Each corner of a carrier's hull has a chain bay, which must be closed against fingers, tools and loose leads.

Datum: the inner wall's inboard face across, the rib's face along, the floor for height.
- The inner wall is 18 mm thick and 197 mm high, and ends 356 mm from the rib with a 12 mm corner radius.
- The side wall is at 139 mm. Its groove, 3 mm wide and 4 mm deep, follows the inner wall's top and end.
- A chain tensioner, 35 mm across and 30 mm along, rises through the guard as the chain wears. It is centred 24 mm from the rib, and 50.8 or 78.8 mm across, depending on the corner.
- The tensioner hangs by a 10 mm bolt from a hanger on the rib, which is 70 mm across, centred at 64.8 mm, and 40 mm along. The hanger's underside is 222 mm up, and the nut below it ends at 217 mm. The tensioner's own top nut rises from 153 mm with a new chain to 203 mm at 3 % wear. The guard is lowered past the hanger.
- The chain runs on that same line and needs oiling.
- Corners are mirrored; one part should serve all four.
- Grease, damp; 1,200 a year.

Nothing heavy rests on it, so 2 mm polypropylene will do: it shrugs off grease and cuts on a simple steel-rule die. One hot bend of 12 mm inside radius follows the wall's corner, and the leg stops 2 mm above the floor.

The width is 142 mm. One edge sits 3 mm deep in the groove, so only the other needs screws, into the inner wall's top and clear of the chain.

The end notch is 44 mm deep and 82 mm wide, lets the guard down past the hanger, and clears the tensioner on either chain line. Alone, it would leave a gap beside the tensioner, up to 44 mm wide, that a finger can enter, and until the tensioner has risen the whole notch would be open around its bolt. So a cap of the same sheet covers the notch: 90 mm across, 49 mm along and 16 mm high, open toward the rib and 4 mm short of it, to clear the 3 mm thick angle that joins rib and side wall. Four hot bends of 2 mm inside radius shape it, and leave gaps of only 3 mm at its front corners. Its top, 215 mm up, passes 2 mm under the hanger's lower nut, and leaves 10 mm over the tensioner's top nut at 3 % wear. The bolt stands 7.8 or 20.2 mm to one side or the other of the cap's middle, so one opening in the cap's top, 54 mm wide and 28 mm deep from the edge at the rib, lets the same cap serve all four corners. The hanger covers this opening, and the 7 mm between them is too little for a finger. The cap is a piece of its own, because it can only be pushed in under the hanger once the guard is down; the program draws it in place as `cap`, and the guard as `result`. Two nylon push rivets in 5 mm holes hold a 15 mm rim along its front to the guard; they can be drawn again, so that the cap comes off to tighten the chain, and cap and guard for a new one. A 52 x 8 mm slot across the middle lets an oil can reach both lines. Notch and slot are centred, and the 4 mm screw holes run along both edges, so the same piece can be turned round for the mirrored corners.

The model, in CadQuery:

```python
"""Chain guard. Runs from a rib over the wheel's sprocket and down to the floor.

x = 0 is its notched end, 1 mm from the rib; y = 0 is its middle, 71 mm from the inner wall's inboard face;
z = 0 is its underside, on the inner wall's top, 197 mm above the floor.
"""

import cadquery as cq

CLEARANCE = 150
HULL_W = 800
PLY, SIDE_PLY = 18, 21
WALL_X = HULL_W / 2
INSIDE_X = WALL_X - SIDE_PLY
FLOOR_Z = CLEARANCE + PLY
WHEELBASE = 796
FRONT_Y = 152
MID_Y = FRONT_Y + WHEELBASE / 2
INNER_X, INNER_TOP, INNER_Y = 240, 365, 45  # inboard face, top edge and front end of the inner walls
RIB_YS = (MID_Y - 140, MID_Y + 140)
HANGER_LEG = 40
HANGER_L = 70
GUARD_T = 2
GUARD_R = 12
GUARD_GAP = 0.5
TRACK_DEPTH = 4
GUARD_W = INSIDE_X + TRACK_DEPTH - 1 - INNER_X
GUARD_X, GUARD_SCREW_X = INNER_X + GUARD_W / 2, INNER_X + PLY / 2
GUARD_START = RIB_YS[1] - MID_Y + PLY / 2 + 1
GUARD_SCREWS = (100, 207, 447)
SIDES = (1, -1)  # left, right
CAP_X, CAP_L = 3, 49  # the cap stands on the guard, 4 mm from the rib
CAP_R, CAP_RIM = 2, 15  # its bends' inside radius, and the rim along its front
RIVET_HOLE, RIVETS = 5, [(CAP_X + CAP_L + (CAP_R + CAP_RIM) / 2, e * 33) for e in SIDES]  # to each side of the chain

GUARD_RUN = (MID_Y - INNER_Y + GUARD_GAP - GUARD_START - GUARD_R, INNER_TOP - FLOOR_Z - 2 - GUARD_R)


def guard_cuts():
    """The idler's notch, the oiling slot, the cap's rivet holes, and screw holes along both edges, so that one guard serves at all four corners."""
    return (
        cq.Workplane("XY")
        .rect(2 * HANGER_LEG + 8, HANGER_L + 12)
        .extrude(GUARD_T)
        .edges("|Z")
        .fillet(3)
        .pushPoints([(y - GUARD_START, e * (GUARD_X - GUARD_SCREW_X)) for y in GUARD_SCREWS[1:] for e in SIDES])
        .circle(2)
        .extrude(GUARD_T)
        .pushPoints([(GUARD_RUN[0] / 2, 0)])
        .slot2D(52, 8, 90)
        .extrude(GUARD_T)
        .pushPoints(RIVETS)
        .circle(RIVET_HOLE / 2)
        .extrude(GUARD_T)
    )


guard = (
    cq.Workplane("XZ")
    .hLine(GUARD_RUN[0])
    .tangentArcPoint((GUARD_R, -GUARD_R))
    .vLine(-GUARD_RUN[1])
    .hLine(GUARD_T)
    .vLine(GUARD_RUN[1])
    .tangentArcPoint((-GUARD_R - GUARD_T, GUARD_R + GUARD_T))
    .hLine(-GUARD_RUN[0])
    .close()
    .extrude(GUARD_W / 2, both=True)
    .cut(guard_cuts())
)

result = guard
```
